A disinfection lamp throws half of its UV-C backward into its own housing, and a reflector has to send that light out through the window. From the housing's inner floor and a datum across it, the tube is a pair of 17.5 mm tubes, 10.5 mm to each side of the middle and 20 mm up, glowing from −10 to 280 mm; its 44 mm wide base, 9 to 31 mm up, ends at −10, its holder ends at −32, and an end plate stands at 337. The room is 68 mm wide for the first 7 mm and at least 82 mm above that, with the window 44 mm up; M3 threads lie on the middle line at −15 and 240 mm, the second shared with the tube's clip, and 60 lamps are built a year.

Nearly pure aluminium reflects UV-C well, where paint would soak it up, so the reflector is bare 1050 sheet. It carries only itself, and 0.5 mm is enough once two bends stiffen it. Laser cutting and two bends need no special tool.

The section is a trough: a flat base 38 mm wide with a 38 mm wing on each side, raised at 60°. The wings catch the light that leaves the tubes sideways and open to 76 mm, inside the 82 mm room. They end 33 mm up, under the window. About 8 mm stays free between wing and tube, and about 4 mm between wing and the tube's base.

It runs from −30 to 330 mm, past both ends of the glow, 2 mm clear of the holder and 7 mm clear of the end plate. Two 3.4 mm holes take the screws, one of which also holds the clip.

The part in OpenSCAD (millimetres):

```openscad
// Reflector.

$fn = 96;
eps = 0.01;

clear_m3 = 3.4;

reflector_screws = [[-15, 0]];
lamp_clip = [240, 0];

x0 = -30;
x1 = 330;
t = 0.5;
base = 19;
wing = 38;
angle = 60;
bend = 2;

function polar(r, angle) = [r * cos(angle), r * sin(angle)];

function arc(centre, r, from, to, steps = 16) =
    [for (i = [0 : steps]) centre + polar(r, from + (to - from) * i / steps)];

function mirrored(half) =
    concat(half, [for (i = [len(half) - 1 : -1 : 0]) [-half[i][0], half[i][1]]]);

module discs(d, z0, z1, at = [[0, 0]]) {
    for (p = at)
        translate([p[0], p[1], z0])
            cylinder(d = d, h = z1 - z0);
}

// Both faces of the sheet bend about the same centre.
bend_centre = [base - (bend + t) * tan(angle / 2), bend + t];
tip = [base, 0] + polar(wing, angle);

half = concat(
    arc(bend_centre, bend + t, -90, angle - 90),
    [tip, tip + polar(t, angle + 90)],
    arc(bend_centre, bend, angle - 90, -90)
);

difference() {
    translate([x0, 0, 0])
        rotate([90, 0, 90])
            linear_extrude(x1 - x0)
                polygon(mirrored(half));
    discs(clear_m3, -eps, t + eps, concat(reflector_screws, [lamp_clip]));
}
```
